A gripper finger pinches with its tip upright, but should curl when a part bears on its links. A small lever that can leave its stop allows this.

Origin at the lever's pivot, x toward the outside of the gripper:
- pivot pin Ø6, in a pocket 12.6 mm wide;
- a strut 6.35 mm thick hangs from a Ø4 pin at (12, 4), its eye 4.5 mm in radius, and swings below it;
- in a pinch the strut pushes up with as much as 390 N, and a fixed ceiling at y 8.5 takes this;
- after 22° of curl, with the pin moving down, the lever must stop on a fixed wall at x −10.7; the pocket's floor is at y −15.7;
- a coil spring, Ø7, pushes outward with 8.5 N along y −9.5, its end at x −3.

400 a year; no lubrication.

The lever does three jobs: it holds the strut's pin, rests on the ceiling and takes the spring. I mill it from 7075-T6, 12 mm thick, so it has 0.3 mm of play on each side.

Its flat top lies 8.5 mm above the pivot and reaches over the strut's pin. The 390 N therefore goes almost straight up into the ceiling and hardly loads the pivot. A slot 6.8 mm wide forks the outer end for the strut and leaves cheeks of 2.6 mm. The pin bears on them with 390 / (2 × 2.6 × 4) = 19 MPa. Its hole is a press fit; the pivot hole is Ø8 for a dry bronze bush.

A strut's eye of 4.5 mm in radius has no gap to the ceiling: its top is at 4 + 4.5 = 8.5 mm too. With the least play on its pin it rubs there in a pinch, and takes load that the lever should carry. Pin and ceiling are fixed, so the lever can't make room for it. I therefore ask the strut's designer for an eye of 4.2 mm in radius, which leaves a gap of 0.3 mm. The lever itself keeps 4.5 mm above the pin, so that it still rests on the ceiling.

The tail reaches 14.5 mm down. Its corner, rounded to 1 mm, meets the wall at x −10.7 after 22°. A pocket Ø7.5 and 3 mm deep in the tail's inner face keeps the spring in place. At a lever of 9.5 mm the spring gives 81 N·mm to hold the lever on its stop.

CAD program (build123d, mm):

```python
"""Stop lever."""

from functools import cache
from typing import NamedTuple
from build123d import *

PRESS = 0.03
PITCH = {2: 0.4, 2.5: 0.45, 3: 0.5, 4: 0.7, 5: 0.8, 6: 1, 8: 1.25}
PIVOT_STEP = Vector(12, 4)
STRUT_T = 6.35
FORK_PLAY = 0.46
LEVER_EYE = 4.5  # from the strut's pin up to the ceiling; the strut's own eye is to be 0.3 smaller
LEVER_W = 12
LEVER_HUB = 6
LEVER_TAIL = 14.5
TAIL_R = 1  # the corners of the lever's tail
SPRING_ARM, SPRING_SEAT, SPRING = 9.5, 3, (0.8, 7, 14, 37)  # wire, outside, active coils, free length
BUSH_D = 8


class Holes(NamedTuple):
    """Like holes. Each mouth's z points out of the piece."""

    mouths: list
    d: float
    depth: float
    kind: str = "drilled"  # or tapped, reamed
    through: bool = False
    head: tuple = ()  # counterbore: diameter, depth
    sink: float = 0  # countersink diameter
    fine: float = 0  # pitch, if not coarse

    pitch = property(lambda h: h.fine or PITCH[h.d])
    drill_d = property(lambda h: round(h.d - (h.pitch if h.kind == "tapped" else 0.2 if h.kind == "reamed" else 0) + 0.001, 2 if h.d <= 3 and h.kind != "reamed" else 1))
    drill_depth = property(lambda h: h.depth + (0 if h.through or h.kind == "drilled" else 2 * h.pitch if h.kind == "tapped" else 1))


def outline(*corners, plane=Plane.XY):
    """A sketch through (x, y) corners; a third number rounds the corner, or chamfers it if negative."""
    points = [c[:2] for c in corners]
    clockwise = sum((b[0] - a[0]) * (b[1] + a[1]) for a, b in zip(points, points[1:] + points[:1])) > 0
    with BuildSketch(plane) as sketch:
        Polygon(*(points[::-1] if clockwise else points), align=None)
        for x, y, size in (c for c in corners if len(c) > 2 and c[2]):
            corner = sketch.vertices().sort_by_distance((x, y, 0))[0]
            fillet(corner, size) if size > 0 else chamfer(corner, -size)
    return sketch.sketch


def turned(*corners):
    """Half the section of a round piece, through (diameter, z) corners."""
    return outline(*((c[0] / 2, *c[1:]) for c in corners), plane=Plane.XZ)


def drill(*sets):
    """Cuts holes into the piece being built. Threads are plain; blind holes end in the drill's point."""
    for h in sets:
        mouth = [(h.head[0], 1), (h.head[0], -h.head[1]), (h.d, -h.head[1])] if h.head else [(h.sink, 1), (h.sink, 0), (h.d, (h.d - h.sink) / 2)] if h.sink else [(h.d, 1)]
        pilot = [(h.drill_d, -h.depth), (h.drill_d, -h.drill_depth)] if h.drill_depth > h.depth else []
        tip = -h.depth if h.through else -h.drill_depth - 0.3 * h.drill_d
        with BuildPart() as tool:
            revolve(turned((0, 1), *mouth, (h.d, -h.depth), *pilot, (0, tip)))
        add([m * tool.part for m in h.mouths], mode=Mode.SUBTRACT)


def eyes(points, d, t):
    return [Holes([Pos(p.X, p.Y, t) for p in points], d, t, "reamed", True)]


def fork(plane, middle, length, width, radius, reach):
    """What the cutter takes out between two cheeks."""
    with BuildPart() as p:
        with BuildSketch(plane):
            with Locations(middle):
                RectangleRounded(length, width, radius)
        extrude(amount=reach, both=True)
    return p.part


def stop_lever_holes():
    return eyes((Vector(),), BUSH_D, LEVER_W) + eyes((PIVOT_STEP,), 4 - PRESS, LEVER_W)


def stop_lever_fork():
    return fork(Plane.XZ, (PIVOT_STEP.X + 3.6, LEVER_W / 2), 20, STRUT_T + FORK_PLAY, 2.5, LEVER_TAIL)


SPRING_MOUTH = Pos(-LEVER_HUB, -SPRING_ARM, LEVER_W / 2) * Rot(0, -90, 0)


@cache
def make_stop_lever():
    """Carries the strut's upper pin. A pinch presses it on its stop; work that meets the inner links draws it off, and the fingertip curls round"""
    end, top = PIVOT_STEP.X + LEVER_EYE, PIVOT_STEP.Y + LEVER_EYE
    with BuildPart() as p:
        extrude(outline((-LEVER_HUB, 4.5, 5), (7, top, 3), (end, top, 4), (end, 0, 4), (3, -7, 4.5), (1, -LEVER_TAIL, TAIL_R), (-LEVER_HUB, -LEVER_TAIL, TAIL_R)), LEVER_W)
        add(stop_lever_fork(), mode=Mode.SUBTRACT)
        with Locations(SPRING_MOUTH):
            Cylinder(SPRING[1] / 2 + 0.25, 2 * SPRING_SEAT, mode=Mode.SUBTRACT)
        drill(*stop_lever_holes())
    return p.part


result = make_stop_lever()
```
